Design the free-running wheel for the front and rear of a pool cleaning robot. It turns on a fixed plastic pin, 9 mm across, whose axis is 20 mm above the pool floor. The fork's cheeks are 25.2 mm apart at the pin, and its crown is 31.6 mm above it. The fork can be set 12 degrees to either side about a vertical line through the wheel's middle, so the floor's push should stay centred on that line. Under water the wheel hardly carries anything, at about 127 rpm. Set down on the pool's edge full of water, the robot may put 35 N on it. Expect sand, chlorine and sun; nobody will grease it. Quantity: 100,000 a year.

The axle's height fixes the diameter at 40 mm. To keep the load centred under the steering line, I use two equal treads, one at each end of a 31 mm drum, 19 mm over both. The hub is longer, 24 mm, and leaves 0.6 mm to each cheek, so only the hub can rub there.

Polypropylene runs on the pin with water as its lubricant. The bore tapers from 9.8 to 9.3 mm for moulding, which leaves at least 0.3 mm of play for fine sand to wash through. At 35 N the bearing pressure is 35 / (9 x 24) = 0.16 MPa, so a plain bore is enough. Plain polypropylene turns brittle in the sun, so the wheel needs a UV-stabilised grade.

Four spokes, 2 mm thick at their thinner end, join hub and drum, so the wheel has no thick middle. The groove between the treads can't be drawn along the axle, so the injection mould has two slides that meet there.

CAD program (build123d, mm):

```python
"""End wheel. Two treads on a short drum. The axle lies along z, and the wheel's middle is at z = 0."""

from math import radians, tan
from build123d import *

ADD, CUT, COMMON = Mode.ADD, Mode.SUBTRACT, Mode.INTERSECT
DRAFT = 0.7
WHEEL_D, DRUM_D, DRUM_BORE, HUB_D = 40, 31, 26, 13.5
WHEEL_W, FLANGE_T, TWIN_W = 24, 4, 19
SPOKES, SPOKE_T = 4, 2
AXLE_D = 9


def lean(length, draft=DRAFT):
    """How far a drafted wall moves in over its length."""
    return abs(length) * tan(radians(draft))


def outline(points, plane=Plane.XY):
    """A closed sketch through points; a third number rounds that corner."""
    with BuildSketch(plane) as sketch:
        Polygon(*[p[:2] for p in points], align=None)
        for u, v, radius in (p for p in points if len(p) == 3):
            fillet(sketch.vertices().sort_by_distance((u, v, 0))[0], radius)
    return sketch.sketch


def turned(profile, mode=ADD):
    """Feature: a profile of (radius, z) revolved about z."""
    revolve(outline(profile, Plane.XZ), Axis.Z, mode=mode)


def peg(d, z0, z1, mode=ADD, draft=DRAFT, at=Plane.XY):
    """Feature: a round boss or cored hole, d across at z0, that narrows toward z1."""
    base = Plane(at.origin + at.z_dir * z0, x_dir=at.x_dir, z_dir=at.z_dir * (z1 - z0))
    add(Solid.make_cone(d / 2, d / 2 - lean(z1 - z0, draft), abs(z1 - z0), base) if draft else Solid.make_cylinder(d / 2, abs(z1 - z0), base), mode=mode)


def drafted(shape, z0, z1, mode=ADD, inset=0, draft=DRAFT, at=Plane.XY):
    """Feature: the outline shape(inset) at z0, extruded to z1 with draft."""
    base, along = at.offset(z0), at.z_dir * (z1 - z0)
    prism = Solid.extrude(base * shape(inset).face(), along)
    sides = [face for face in prism.faces() if abs(face.normal_at().dot(at.z_dir)) < 0.5]
    add(prism.draft(sides, Plane(base.origin, z_dir=along), draft) if draft else prism, mode=mode)


def spoke_window(inset):
    """One of the openings between a wheel's hub, spokes and drum."""
    with BuildSketch() as sketch:
        Circle(DRUM_BORE / 2 - inset)
        Circle(HUB_D / 2 + inset, mode=CUT)
        with Locations((SPOKE_T / 2 + inset, SPOKE_T / 2 + inset)):
            Rectangle(WHEEL_D, WHEEL_D, align=(Align.MIN, Align.MIN), mode=COMMON)
    return sketch.sketch


def wheel_core(top, bottom):
    """Features: hub, bore and spokes."""
    with PolarLocations(0, SPOKES):
        drafted(spoke_window, top, bottom, CUT, draft=0.6)
    if top < WHEEL_W / 2:
        peg(HUB_D - 0.2, top, WHEEL_W / 2, draft=0)
        peg(HUB_D - 0.2, bottom, -WHEEL_W / 2, draft=0)
    peg(AXLE_D + 0.8, WHEEL_W / 2, -WHEEL_W / 2, CUT, draft=0.55)


half, r, drum = TWIN_W / 2, WHEEL_D / 2, DRUM_D / 2
with BuildPart() as wheel:
    turned([(0, half), (r, half, 1.2), (r, half - FLANGE_T + 0.4, 1.2), (drum, half - FLANGE_T, 1), (drum, FLANGE_T - half, 1),
            (r, FLANGE_T - half - 0.4, 1.2), (r, -half, 1.2), (0, -half)])
    wheel_core(half, -half)

result = wheel.part
```
